Base frame of a plasma generator's cabinet; it carries the units and joins four rails. Datum: x cabinet middle, y rear face, z ground; mm.

- Panel faces y 0 and 460; floor underside z 20; side covers x ±103.8; lid z 418.8.
- Rails 428 long, tops at z 230 and 418.8.
- Rear (x/z): PG21 gland -72/92, M16 union -60/54, M5 earth -6/54, C14 inlet 53/54, 12x42 terminal 76/289 (screws 79.5/263.5, 79.5/314.5), regulator ±20/319, rivets -75/400, -29/400.
- Front (x/z): 120 fan 0/95, 49 ammeter 0/375 (studs ±26/357), M10 potentiometer 0/315, 22 operators ±60/315, ±60/375, 22x28 rocker -60/262, M12 fuse 60/262.
- Floor (x/y): feet ±82/30, ±82/430; valve -53/134, -67/106; pillar -88/140; transformer -13/85, -13/195, 73/85, 73/195; heat sink ±75/250, ±75/390; earths 20/42, -12/42, 25/210, -32.5/102, -88/110.
- Side-cover screws: M4, z 32, y 44/168/292/416.
- 100 N lift each side; fan air leaves rearward; IP20; -10 to 50 °C; 500 a year.

Floor, rear and front all carry units, so one folded sheet forms all three, with no joint to weld between them. It is DC01 steel, 1.21 mm thick, laser cut, folded and powder coated, with the earth contacts masked.

The end panels have 16 mm flanges turned inward. The rails butt against their edges: 460 − 2 × 16 = 428 mm. The corners where flanges meet stay open, which saves filling them with weld and dressing it.

Sills 20 mm high along the floor take the lower cover screws. The sheet would hold only 1.21/0.7 = 1.7 threads of M4, so the sills have 5.4 mm holes for pressed-in nuts.

Air leaves the rear through three columns of 14 slots, 20 x 4 mm each, about 3,200 mm² in all. A slot 4 mm wide keeps out the 12.5 mm probe of IP20.

The model, in CadQuery:

```python
"""Chassis. Floor, rear panel and front panel in one folded sheet."""

import cadquery as cq

SIDES = (1, -1)
CLEAR = {2: 2.1, 3: 3.4, 4: 4.5, 5: 5.5}
CLINCH_HOLE = {3: 4.2, 4: 5.4}
WIDTH, DEPTH, HEIGHT = 210, 460, 420
FOOT_H = 20
FOOT_X, FOOT_INSET = 82, 30
SHEET, BEND_R, SEAM = 1.21, 2, 0.5
POWDER = 0.2
FRAME_HOLE = 5
FLANGE, SILL = 16, 20
RELIEF = 0.6  # the corners of the end panels stay open instead of being filled with weld and dressed
EDGE_R = BEND_R + SHEET
MID_Y = DEPTH / 2
FRAME_X, FRAME_TOP = WIDTH / 2 - SHEET, HEIGHT - SHEET
RAIL_L = DEPTH - 2 * FLANGE
COVER_SCREW_PITCH = 124
LOWER_SCREW_Z = 32
SCREW_ROW = [(k - 1.5) * COVER_SCREW_PITCH for k in range(4)]
SLOT_W = 4
FEET = [(s * FOOT_X, y) for y in (FOOT_INSET, DEPTH - FOOT_INSET) for s in SIDES]
REAR_VENTS, REAR_SLOT_L, REAR_VENT_PITCH, REAR_VENT_COUNT = (15, 118.5), 20, (50, 7), (3, 14)
GLAND_AT, GLAND_HOLE = (-72, 92), 28.8
UNION_AT = (-60, 54)
UNION_HOLE = 16.5
EARTH_POST_AT = (-6, 54)
INLET_AT = (53, 54)
INLET_CUT = (27.5, 20)
INLET_PITCH = 40
TERMINAL_AT = (76, 289)
TERMINAL_CUT = (12, 42)
TERMINAL_SCREW = (3.5, 25.5)
PLATE_AT = (-52, 400)
PLATE_RIVET_PITCH = 46
BRACKET_SCREW_PITCH, BRACKET_SCREW_Z = 40, 319
INLET_SCREWS = [(INLET_AT[0] + s * INLET_PITCH / 2, INLET_AT[1]) for s in SIDES]
TERMINAL_SCREWS = [(TERMINAL_AT[0] + TERMINAL_SCREW[0], TERMINAL_AT[1] + s * TERMINAL_SCREW[1]) for s in SIDES]
PLATE_RIVETS = [(PLATE_AT[0] + s * PLATE_RIVET_PITCH / 2, PLATE_AT[1]) for s in SIDES]
BRACKET_SCREWS = [(s * BRACKET_SCREW_PITCH / 2, BRACKET_SCREW_Z) for s in SIDES]
FAN_AT = (0, 95)
FAN_PITCH = 105
FAN_HOLE = 112
METER_AT = (0, 375)
METER_HOLE = 49
METER_STUD = (26, -18)
POT_AT, BUSH_HOLE = (0, 315), 10.5
START_AT, STOP_AT, LAMPS_AT, BUTTON_HOLE = (-60, 315), (60, 315), [(-60, 375), (60, 375)], 22.5  # IEC 60947-5-1
ROCKER_AT, ROCKER_CUT = (-60, 262), (22, 28)
FUSE_AT, FUSE_HOLE = (60, 262), 12.5
FAN_SCREWS = [(FAN_AT[0] + s * FAN_PITCH / 2, FAN_AT[1] + t * FAN_PITCH / 2) for s in SIDES for t in SIDES]
METER_STUDS = [(METER_AT[0] + s * METER_STUD[0], METER_AT[1] + METER_STUD[1]) for s in SIDES]
VALVE_AT = (-60, 120)
VALVE_HOLES = [(7, 14), (-7, -14)]
VALVE_SCREWS = [(VALVE_AT[0] + x, VALVE_AT[1] + y) for x, y in VALVE_HOLES]
TRANSFORMER_AT = (30, 140)
CORE_HALF = 50.5
YOKE = 15
STRAP_HOLE = 12
STRAP_OFFSET = -38
SADDLE_SCREW_PITCH = 110
YOKES_X = [TRANSFORMER_AT[0] + s * (CORE_HALF - YOKE / 2) for s in SIDES]
SADDLE_SCREWS = [(x, TRANSFORMER_AT[1] + s * SADDLE_SCREW_PITCH / 2) for x in YOKES_X for s in SIDES]
SINK_Y = 320
SINK_SCREW_PITCH = 140
SINK_STUD_X = 75
SINK_STUDS = [(s * SINK_STUD_X, SINK_Y + t * SINK_SCREW_PITCH / 2) for s in SIDES for t in SIDES]
STRAP_AT = (TRANSFORMER_AT[0] - CORE_HALF, TRANSFORMER_AT[1] + STRAP_OFFSET)
EARTH_STUDS = [(20, 42), (-12, 42), (25, 210), (STRAP_AT[0] - STRAP_HOLE, STRAP_AT[1]), (-88, 110)]  # mains, shelf, secondary, core, torch
PILLAR_AT = (-88, 140)


def cut_out(place, y, size, r):
    """A panel opening that has this size once it is coated."""
    width, height = (side + POWDER for side in size)
    return (
        cq.Workplane(origin=(place[0], y + SHEET / 2, place[1]))
        .box(width, SHEET, height)
        .edges("|Y")
        .fillet(r)
    )


def folded(size, centre, axis):
    """A sheet folded into a tube of this outer size, open at both ends of the axis."""
    return (
        cq.Workplane(origin=centre)
        .box(*size)
        .edges("|" + axis)
        .fillet(EDGE_R)
        .faces("|" + axis)
        .shell(-SHEET)
    )


corner = EDGE_R + RELIEF
panel_h = FRAME_TOP - FOOT_H
middle = (0, MID_Y, FOOT_H + panel_h / 2)

# floor and end panels, with the flanges along the top
panels = folded((2 * (FRAME_X - corner), DEPTH, panel_h), middle, "X").cut(
    cq.Workplane(origin=(0, MID_Y, FRAME_TOP)).box(WIDTH, RAIL_L, 2 * EDGE_R)
)

# upright flanges of the end panels
uprights = folded((2 * FRAME_X, DEPTH, panel_h - 2 * corner), middle, "Z").cut(
    cq.Workplane(origin=middle).box(WIDTH, RAIL_L, HEIGHT)
)

# sills along the floor
sills = folded((2 * FRAME_X, RAIL_L - 2 * SEAM, 2 * SILL), (0, MID_Y, FOOT_H + SILL), "Y").cut(
    cq.Workplane(origin=(0, MID_Y, FOOT_H + SILL)).box(WIDTH, RAIL_L, 2 * SILL, centered=(True, True, False))
)

rear_openings = (
    cq.Workplane("XZ")
    .pushPoints([GLAND_AT]).circle(GLAND_HOLE / 2)
    .pushPoints([UNION_AT]).circle(UNION_HOLE / 2)
    .pushPoints([EARTH_POST_AT]).circle(CLEAR[5] / 2)
    .pushPoints(PLATE_RIVETS).circle((CLEAR[2] + POWDER) / 2)
    .pushPoints(INLET_SCREWS + TERMINAL_SCREWS).circle(CLINCH_HOLE[3] / 2)
    .pushPoints(BRACKET_SCREWS).circle(FRAME_HOLE / 2)
    .center(*REAR_VENTS)
    .rarray(*REAR_VENT_PITCH, *REAR_VENT_COUNT)
    .slot2D(REAR_SLOT_L, SLOT_W)
    .extrude(-SHEET)
)

front_openings = (
    cq.Workplane("XZ", origin=(0, DEPTH, 0))
    .pushPoints([FAN_AT]).circle(FAN_HOLE / 2)
    .pushPoints(FAN_SCREWS).circle(CLEAR[4] / 2)
    .pushPoints([METER_AT]).circle(METER_HOLE / 2)
    .pushPoints(METER_STUDS).circle(CLEAR[3] / 2)
    .pushPoints([POT_AT]).circle(BUSH_HOLE / 2)
    .pushPoints([START_AT, STOP_AT, *LAMPS_AT]).circle(BUTTON_HOLE / 2)
    .pushPoints([FUSE_AT]).circle(FUSE_HOLE / 2)
    .extrude(SHEET)
)

floor_openings = (
    cq.Workplane("XY", origin=(0, 0, FOOT_H))
    .pushPoints(FEET).circle(CLINCH_HOLE[4] / 2)
    .pushPoints([*VALVE_SCREWS, PILLAR_AT]).circle(CLEAR[4] / 2)
    .pushPoints(SADDLE_SCREWS).circle(CLEAR[5] / 2)
    .pushPoints(SINK_STUDS + EARTH_STUDS).circle(4 / 2)
    .extrude(SHEET)
)

cover_screws = (
    cq.Workplane("YZ", origin=(-WIDTH / 2, 0, 0))
    .pushPoints([(MID_Y + y, LOWER_SCREW_Z) for y in SCREW_ROW])
    .circle(CLINCH_HOLE[4] / 2)
    .extrude(WIDTH)
)

chassis = (
    panels.union(uprights)
    .union(sills)
    .cut(rear_openings)
    .cut(cut_out(INLET_AT, 0, INLET_CUT, 1))
    .cut(cut_out(TERMINAL_AT, 0, TERMINAL_CUT, 1))
    .cut(front_openings)
    .cut(cut_out(ROCKER_AT, DEPTH - SHEET, ROCKER_CUT, 1))
    .cut(floor_openings)
    .cut(cover_screws)
)

result = chassis
```
